A lid for the gear pocket in the top face of a gripper's aluminium body. Depths are from that face.

- Body: M32 x 1.5 thread, 11 deep.
- Fingers sweep 2 mm above the face, so nothing may stand proud.
- Gear: its upper face lies at 7.75 and needs 0.25 of air.
- Axle: a 9.97 pilot rises from 7.5 to 4 on the centre line. The lid steadies it sideways and is tightened against its end.
- Side load: a share of 2,010 N when one jaw is blocked.
- Opened with a hand tool for repair, seldom.
- Workshop air, grease inside.
- 400 a year.

The gear and the top face leave exactly 7.5 mm, so the lid is a threaded disc of that thickness, level with the body. The load is shared with the axle's own seat, and aluminium in an aluminium thread grows with it when warm. I turn it from bar, and thread and bore it in one chucking so that the pilot hole is true to the thread.

The pilot hole is 10 across and 3.5 deep. Its floor, 4 mm thick, seats on the axle's end. That tightens the thread at a fixed depth, so the gear keeps its end play however hard the lid is turned.

An outside hexagon would stand in the fingers' way. Two holes for a pin spanner, 2.5 across, 3 deep and 21 apart, do the job within the thickness and clear the pilot hole. Both rims have a 0.9 chamfer to start the thread.

The part in build123d (millimetres):

```python
"""Pinion cover. Its underside, 7.5 below the body's top face, is at z = 0, and its outer face at z = 7.5.

HEIGHT, FLOOR_Z and LID_Z are heights above the body's underside.
"""

from collections import namedtuple
from build123d import *

HEIGHT = 82
EDGE_BREAK, SMALL_CHAMFER = 0.4, 0.3
FLOOR_Z = 58
PINION_W, PINION_PLAY = 14, 0.5
AXLE_D = 10
COLLAR_T = 2
PILOT_L = 3.5
LID_Z = FLOOR_Z + COLLAR_T + PINION_W + PINION_PLAY
LID_T, LID_CHAMFER = HEIGHT - LID_Z, 0.9
SPANNER_D, SPANNER_PITCH, SPANNER_DEPTH = 2.5, 21, 3
Thread = namedtuple("Thread", "d pitch core depth drilled sink")
LID_THREAD = Thread(32, 1.5, 30.5, 11, HEIGHT - FLOOR_Z, 32.4)
ON_BASE = (Align.CENTER, Align.CENTER, Align.MIN)
UNDER_TOP = (Align.CENTER, Align.CENTER, Align.MAX)


def mouth(at, along):
    """The place of a hole or screw that enters at a point and runs along a direction."""
    return Plane(at, z_dir=-Vector(along)).location


def chamfered_hole(d, depth, edge):
    """Cuts a hole with a 45 degree lead-in at the current locations."""
    Cylinder(d / 2, depth, align=UNDER_TOP, mode=Mode.SUBTRACT)
    Cone(d / 2, d / 2 + edge, edge, align=UNDER_TOP, mode=Mode.SUBTRACT)


with BuildPart() as lid:
    Cylinder(LID_THREAD.d / 2, LID_T, align=ON_BASE)
    chamfer(lid.edges().filter_by(GeomType.CIRCLE), LID_CHAMFER)
    with Locations(mouth((0, 0, 0), (0, 0, 1))):
        chamfered_hole(AXLE_D, PILOT_L, EDGE_BREAK)
    with Locations((0, 0, LID_T)):
        with GridLocations(0, SPANNER_PITCH, 1, 2):
            chamfered_hole(SPANNER_D, SPANNER_DEPTH, SMALL_CHAMFER)

result = lid.part
```
